In a prosthetic hand the thumb must stand nearly still while the fingers close on it, yet still bend when pulled hard. One flexible part joins it to the palm and springs it back.

- Datum: the joint's axis, midway in a 7 mm gap.
- Both neighbours take a round key from the side, in blind keyholes 15 mm deep and 7.1 mm across, centred 7.5 mm from the axis, with grooves 0.4 mm deep at 3.75 mm either side of the middle. A slot 5.2 mm wide leads from each keyhole into the gap.
- At rest the two keyholes' lines meet at 16°, not straight.
- With 10 N in the tendon, 7.5 mm from the axis, the thumb may move at most 12°.
- The full 60° may take up to 75 N, at a mean lever of 7.4 mm.
- Squeeze along the thumb: up to 150 N.
- 50 a year, all one size.

Stiffness is the whole job here. A web of 5 by 15 mm, 9.5 mm long, in polyurethane of 93 Shore A (26 MPa) gives EI/L = 428 N mm a radian. Ten newtons at 7.5 mm then move the thumb 10 degrees, and the full 60 degrees take 448 N mm, about 61 N. In bending alone it would sway at about 445 N, but so short a web also gives in shear: at a shear modulus of 8.7 MPa, a third of 26, five sixths of its 75 mm² give 542 N, and the two together 445 × 542 / (445 + 542), about 245 N. That is still 1.6 times the squeeze. At the stop the outer fibre is strained by about 28 per cent.

The keys are 7.2 mm, which keeps them clearly thicker than the web, so they can't draw through the slot. Each is 0.1 mm tight and has two beads that snap into the grooves. A 0.4 mm radius eases each key into the web. The 16 degree angle is moulded in, so the rest position costs no strain. All are the same size, so one small press mould serves every hand.

The part in build123d (millimetres):

```python
"""Thumb hinge."""

import math
from build123d import *

KNUCKLE_HINGE = dict(span=13.6, key=5.4, web=3.2, width=12, gap=7, curve=16)
THUMB_HINGE = dict(KNUCKLE_HINGE, span=15, key=7.2, web=5, width=15)  # stiff, so that the thumb stands against the fingers
KEY_ROOT = 0.4
BEAD, BEAD_TOP, BEAD_SHARE = 0.4, 0.8, 0.25  # two beads on a key snap into grooves of its keyhole: height, crest, and place as a share of the width
TONGUE = 4.5
TONGUE_END = 15.5
LOCK_AT = 10.5
LOCK_PILOT = 2.3


def turned(x, z, angle):
    return Vector(x, z).rotate(Axis.Z, angle)


def near_hinge(link):
    """Where a link's own hinge lies in it: its key is on the link's x, so a curved hinge is tilted."""
    return Rot(0, 0 if link else -KNUCKLE_HINGE["curve"] / 2, 0)


def hinge_outline(hinge):
    """The dumbbell, flat in x and y. A knuckle hinge's inner key is drawn out into the tongue."""
    half, gap = hinge["span"] / 2, hinge["gap"] / 2
    inner, outer = turned(-1, 0, hinge["curve"] / 2), turned(1, 0, -hinge["curve"] / 2)
    with BuildSketch() as outline:
        with BuildLine() as middle:
            if hinge["curve"]:
                FilletPolyline(inner * half, (0, 0), outer * half, radius=gap / math.tan(math.radians(hinge["curve"] / 2)))
            else:
                Line(inner * half, outer * half)
        SlotArc(middle.wire(), hinge["web"])
        with Locations(outer * half):
            Circle(hinge["key"] / 2)
        if hinge is KNUCKLE_HINGE:
            start = half - hinge["key"] / 2
            with Locations(inner * (start + TONGUE_END) / 2):
                SlotOverall(TONGUE_END - start, TONGUE, rotation=hinge["curve"] / 2)
        else:
            with Locations(inner * half):
                Circle(hinge["key"] / 2)
        fillet([v for v in outline.vertices() if gap + 0.5 < abs(v.X) < half - 1.5], KEY_ROOT)
    return outline.sketch


def beads(hinge, d):
    """The two beads round a key of that diameter, or their grooves, about y."""
    foot, crest = BEAD_TOP / 2 + 2 * BEAD, BEAD_TOP / 2
    with BuildPart() as rings:
        with BuildSketch():
            with Locations(*[(0, way * BEAD_SHARE * hinge["width"]) for way in (1, -1)]):
                Polygon((0, -foot), (d / 2 - BEAD, -foot), (d / 2 + BEAD, -crest), (d / 2 + BEAD, crest), (d / 2 - BEAD, foot), (0, foot), align=None)
        revolve(axis=Axis.Y)
    return Rot(0, 180, 0) * rings.part


def key_places(hinge):
    """The middles of a hinge's outer and inner key, each with x along its leg."""
    return [Rot(0, 0, turn) * Rot(0, hinge["curve"] / 2, 0) * Pos(hinge["span"] / 2, 0, 0) for turn in (0, 180)]


def lock_pilot():
    """Where the screw enters a knuckle hinge's tongue, with z out of it."""
    return near_hinge(0) * Pos(-LOCK_AT, 0, -TONGUE / 2) * Rot(180, 0, 0)


hinge = THUMB_HINGE

outer, inner = key_places(hinge)
with BuildPart() as part:
    extrude(Plane.XZ * hinge_outline(hinge), hinge["width"] / 2, both=True)
    add(outer * beads(hinge, hinge["key"]))
    if hinge is KNUCKLE_HINGE:
        with Locations(lock_pilot()):
            Hole(LOCK_PILOT / 2)
    else:
        add(inner * beads(hinge, hinge["key"]))

result = part.part
```
